- Armour for the front of a toy robot's body. It is looks only, and carries nothing.
- Datum: midway between two sockets in the body's front. They lie 10.4 mm to each side, 2.5 mm across and 3.1 mm deep.
- The helmet begins 3.8 mm above the datum and bulges 3.1 mm ahead of the socket mouths. Its visor must stay in view: keep 15 mm of width clear from 7 mm upward.
- The chest's underside is 19.8 mm above the datum.
- Wheels turn 14.2 mm out to each side, below the sockets.
- A child pulls it off and refits it; it should hold 15 N.
- Dry play, 100,000 pieces a year, visible from the front and sides.

The visor decides the outline. Two uprights, each 5.3 mm wide, frame it with 17 mm between them, and a V-shaped plate joins them below. They end 16 mm above the sockets, clear of the chest. At 27.6 mm overall the piece stays inside the wheels.

The helmet bulges over the body, so the plate can't lie flat on it. Two bosses of 4.4 mm carry it 4.0 mm ahead of the socket mouths, which leaves 0.9 mm to the helmet. They pass under the helmet's rim. A 2.5 mm friction peg, 3 mm long, stands on each.

To look like armour the plate is 6.2 mm deep. Solid ABS that thick would sink, so the uprights and the lower middle are hollowed from behind, down to a 1.4 mm front. The mould parts at the back.

Left solid round the root of each boss, the plate would have a lump nearly 6 mm thick there that sinks into the front. So the hollow of each upright runs on round its boss, with walls of about 1.4 mm, and each boss and its peg are thinned to a cross of ribs, 0.8 mm thick at the front. A round stem under the peg would still be nearly twice as thick as the front, and sink. The cross stands at 45 degrees, and its arms run into the walls of the hollow. Set upright, it would leave a gap of about 0.2 mm beside the inner wall, too thin for the mould's steel. The peg's four gripping lands lie on the ends of its cross.

Raised chevrons and shallow lines dress the front. A ball-ended stalk hangs at one side, its axis in the parting face so that both mould halves release it.

CAD program (CadQuery, mm):

```python
"""Waist plate. It faces -y, with z up; the brief's datum, midway between the socket mouths, lies at (0, -16.6, 41.2)."""

import math
import cadquery as cq

WALL, DRAFT, LEAD_IN = 1.4, 1.0, 0.3
RELIEF, GRIP, LAND = 0.1, 0.04, 0.4      # a peg's core is smaller than its socket, and four lands of this width are larger; both grow with a large peg
PEG = 2.5
PEG_LENGTH, BOSS = 3.0, 4.4
SCRIBE_DEPTH = 0.3
TORSO_FRONT = -16.8
WAIST_PEG = (10.4, 41.2)
WAIST_Y = (-26.8, -20.6)
WAIST_TOP = 57.2
WAIST_HALF = [(0, 38.6), (8.5, 43), (8.5, WAIST_TOP, 1), (13.8, WAIST_TOP, 1), (13.8, 38), (9.2, 34.8), (8, 38.2), (6.4, 38.2), (6.8, 32.2), (2, 31)]
CHEVRON_HALF = [(0, 35.6), (1.6, 35.6), (1.8, 38.4), (9.4, 42.4), (9.4, 44), (13.3, 46.4), (13.3, 38.3), (9.5, 35.6), (8.4, 38.7), (5.9, 38.7), (6.3, 32.6), (1.9, 31.5)]
WAIST_ROOM = [(9.8, 42.1), (9.8, 55.8, 0.3), (12.5, 55.8, 0.3), (12.5, 38.9), (9.9, 37.1), (9, 39.5), (6.5, 39.5), (6.5, 40.4)]      # an upright's hollow, which runs on round its boss
WAIST_RIB = 0.8      # thickness at the front of the ribs that make up boss and peg
ANTENNA = (11.6, WAIST_Y[1], 27)      # it lies in the parting face
Z = cq.Vector(0, 0, 1)


def rect(u0, u1, v0, v1, r=0):
    return [(u0, v0, r), (u1, v0, r), (u1, v1, r), (u0, v1, r)]


def centred(u, v, width, height, r=0):
    return rect(u - width / 2, u + width / 2, v - height / 2, v + height / 2, r)


def both_sides(half):
    """An outline from its half at positive u."""
    return half + [(-p[0], *p[1:]) for p in reversed(half) if p[0]]


def sketch(outline, level, inset=0.0):
    """The outline with its corner radii, drawn at that level and set in all round."""
    points = [cq.Vector(*p[:2]) for p in outline]
    hand = math.copysign(1, sum(a.cross(b).z for a, b in zip(points, points[1:] + points[:1])))
    corners = []
    for k, point in enumerate(points):
        into, onward = (point - points[k - 1]).normalized(), (points[(k + 1) % len(points)] - point).normalized()
        point = point + Z.cross(into + onward) * (hand * inset / (1 + into.dot(onward)))
        turn = math.atan2(into.cross(onward).z, into.dot(onward))
        radius = outline[k][2] if len(outline[k]) > 2 else 0
        radius = radius and max(radius - inset * hand * math.copysign(1, turn), 0.15)
        reach, rise = radius * math.tan(abs(turn) / 2), radius * (1 / math.cos(turn / 2) - 1)
        arc = [point - into * reach, point + (onward - into).normalized() * rise, point + onward * reach] if radius else [point]
        corners.append([(p.x, p.y) for p in arc])
    wire = cq.Workplane("XZ", origin=(0, level, 0)).moveTo(*corners[0][0])
    for k, corner in enumerate(corners):
        if k:
            wire = wire.lineTo(*corner[0])
        if len(corner) == 3:
            wire = wire.threePointArc(corner[1], corner[2])
    return wire.close().val()


def prism(outline, start, end, inset=0.0, draft=DRAFT, bevel=0.0):
    """The outline drawn out along y from start to end, where it is narrower by the draft and may have a bevelled edge."""
    way, slope = math.copysign(1, end - start), math.tan(math.radians(draft))
    narrow = inset + abs(end - start) * slope
    levels = [(start, inset), (end - way * bevel, narrow - bevel * slope), (end, narrow + bevel)] if bevel else [(start, inset), (end, narrow)]
    return cq.Workplane(obj=cq.Solid.makeLoft([sketch(outline, *level) for level in levels], True))


def boss(d, length):
    """A boss from its free end at the origin back to the wall that carries it."""
    wide = d / 2 + length * math.tan(math.radians(DRAFT * 0.6))
    return cq.Workplane(obj=cq.Solid.makeCone(d / 2, wide, length, cq.Vector(0, 0, 0), cq.Vector(0, -1, 0)))


def pin(d, length, root=0.5, lead_in=LEAD_IN):
    return (
        cq.Workplane("XY")
        .polyline([(0, -root), (d / 2, -root), (d / 2, length - lead_in), (d / 2 - lead_in, length), (0, length)])
        .close()
        .revolve(360, (0, 0), (0, 1))
    )


def peg(d=PEG, length=PEG_LENGTH, root=0.5):
    """A friction peg for a socket of diameter d, with a pilot. Its lands hold 25 to 40 N by size and stay under the yield of ABS, so they spring back at each rebuild.
    The toolmaker leaves them small, and eases their grooves until the first shots hold so."""
    size = max(d / PEG, 1)
    half, grip = LAND * size / 2, GRIP * size
    cross = both_sides([(half, -d), (half, -half), (d, -half), (d, half), (half, half), (half, d)])
    crests = pin(d + grip, min(length, PEG_LENGTH) * 0.75, root, (grip + RELIEF) / 2 + 0.02)
    crests = crests.intersect(prism(cross, -root - 1, length, draft=0))
    return pin(d - RELIEF, length, root, LEAD_IN - RELIEF).union(crests)


front, back = WAIST_Y
seat = TORSO_FRONT + 0.15
half = WAIST_RIB / 2
cross = both_sides([(half, -5), (half, -half), (5, -half), (5, half), (half, half), (half, 5)])


def at_seat(body):
    return body.rotate((0, 0, 0), (0, 1, 0), 45).translate((WAIST_PEG[0], seat, WAIST_PEG[1]))


# The left boss with its peg, thinned to a cross whose arms run into the walls of the hollow
stem = (
    prism(WAIST_ROOM, back - 0.2, front + 0.8, inset=-0.1)
    .union(at_seat(boss(BOSS, seat - front - 1)))
    .union(at_seat(peg()))
    .intersect(at_seat(prism(cross, front + 0.6 - seat, PEG_LENGTH + 0.1, draft=0.6)))
)

rounded_top = (
    cq.Workplane("XY", origin=(0, front - 0.05, 20))
    .box(30, back - front + 1.05, WAIST_TOP + 0.1 - 20, centered=(True, False, False))
    .edges(">Z and <Y")
    .fillet(2.4)
)
plate = (
    prism(both_sides(WAIST_HALF), back, front, bevel=0.3)
    .intersect(rounded_top)
    .union(prism(both_sides(CHEVRON_HALF), front + 0.2, front - 0.3))
    .union(prism(both_sides([(0, 42.4), (9, 47.4), (9, 42), (0, 37.8)]), back, back - WALL))
)
for side in (1, -1):
    plate = (
        plate
        .cut(prism([(side * p[0], *p[1:]) for p in WAIST_ROOM], back + 0.1, front + WALL))
        .cut(prism(rect(side * 7, side * 15, 48.2, 49), front - 0.1, front + SCRIBE_DEPTH, draft=0))
        .union(stem if side > 0 else stem.mirror("YZ"))
    )
plate = (
    plate
    .cut(prism(both_sides([(0, 37), (5, 39.5), (5.4, 33.2), (1.8, 32.3)]), back + 0.1, front + WALL))
    .cut(prism(centred(0, 37, 2, 1.6, 0.3), front - 0.1, front + SCRIBE_DEPTH))
    .union(cq.Workplane("XY", origin=ANTENNA).circle(1.8 / 2).extrude(10.6))
    .union(cq.Workplane("XY", origin=ANTENNA).sphere(1.8))
)

result = plate
```
